- Drives one gripper jaw through a rod, with air at up to 7 bar on either side. 1,000 a year.
- Datum: the face away from the rod, z = 0.
- Runs 25.4 mm in a honed 25 mm aluminium bore and must seal in both directions.
- Rod: 7.98 mm diameter, shoulder at z 8.4, with an M5 stud reaching back to z 0.3. Anaerobic locker holds the stud and seals its thread against the air.
- Carries a brittle ring magnet, 22 x 15 x 3 mm, for position switches.
- At full stroke a rubber washer, 15 mm outside and 10 mm inside, stops it at z 10.7. A fixed cap face stands at z 8.7, with a 22.6 mm hollow in it down to z 12.
- Bending guides add a side load, estimated at 90 N.
- 5 to 70 °C, greased.

Aluminium lands must not rub in an aluminium bore, so they are turned to 24.6 mm, 0.2 mm clear all round. A split PTFE band in a 2.6 mm groove carries the side load. Beside it, a 21 x 2 O-ring sits on a 21.6 mm root with 15 % squeeze and seals both ways.

The head is 7.5 mm long. A 14 mm hub goes on to 10.7 mm, so the hub meets the rubber and the magnet never does. Should the rubber fail, the head lands on the cap after 1.2 mm, with the magnet still 0.3 mm clear.

The hub leaves 0.5 mm round it for soft adhesive, because it grows about 0.016 mm over 50 °C inside a brittle ring. A short 14.8 mm step centres the magnet while the bond cures.

An 8 mm pilot, 2.3 mm deep, centres the rod, and the M5 thread runs through. All of it is turned from 6061-T6 in one chucking, and the parted face is cleaned up after.

CAD program (CadQuery, mm):

```python
"""Piston. Along +Z from the face away from the rod."""

import cadquery as cq

LEAD = 0.3  # lead-in at bores and spigots
SCREW = 5
BORE = 25  # H7, honed to Ra 0.4
ROD_D = 8
PISTON_D = BORE - 0.4  # the lands never touch the bore
PISTON_LAND, PISTON_HUB_L, PISTON_PILOT_L = 0.8, 3.2, 2.3
PISTON_GROOVE_D, PISTON_GROOVE_W = 21.6, 2.5  # 15 % squeeze
BAND_W = 2.5
BAND_GROOVE_D, BAND_GROOVE_W = BORE - 3.1, BAND_W + 0.1  # ISO 10766
BAND_Z = 2 * PISTON_LAND + PISTON_GROOVE_W  # where its groove starts
PISTON_HEAD_L = BAND_Z + BAND_GROOVE_W + PISTON_LAND
MAGNET_ID = 15
MAGNET_BOND = 0.5  # soft, oil-resistant silicone adhesive: it gives as the warm hub grows in the brittle ring
HUB_D = MAGNET_ID - 2 * MAGNET_BOND
HUB_STEP_D, HUB_STEP_L = MAGNET_ID - 0.2, 0.6  # centres the magnet while the adhesive cures
HUB_STEP_LEAD = (HUB_STEP_D - HUB_D) / 2


def outside_groove(root, start, width):
    """Round a turned piece, from height start upward."""
    return cq.Workplane("XY", origin=(0, 0, start)).circle(BORE / 2).circle(root / 2).extrude(width)


piston = (
    cq.Workplane("XY")
    .circle(PISTON_D / 2)
    .extrude(PISTON_HEAD_L)
    .faces("<Z or >Z")
    .edges()
    .chamfer(LEAD)
    .faces(">Z")
    .workplane()
    .circle(HUB_STEP_D / 2)
    .extrude(HUB_STEP_L + HUB_STEP_LEAD)
    .faces(">Z")
    .edges()
    .chamfer(HUB_STEP_LEAD)
    .faces(">Z")
    .workplane()
    .circle(HUB_D / 2)
    .extrude(PISTON_HUB_L - HUB_STEP_L - HUB_STEP_LEAD)
    .faces(">Z")
    .edges()
    .chamfer(LEAD)
    .cut(outside_groove(PISTON_GROOVE_D, PISTON_LAND, PISTON_GROOVE_W))
    .cut(outside_groove(BAND_GROOVE_D, BAND_Z, BAND_GROOVE_W))
    .faces(">Z")
    .workplane()
    .cskHole(ROD_D, ROD_D + 2 * LEAD, 90, depth=PISTON_PILOT_L)
    .faces(">Z")
    .workplane(offset=-PISTON_PILOT_L)
    .cskHole(SCREW, SCREW + 2 * LEAD, 90)
)

result = piston
```
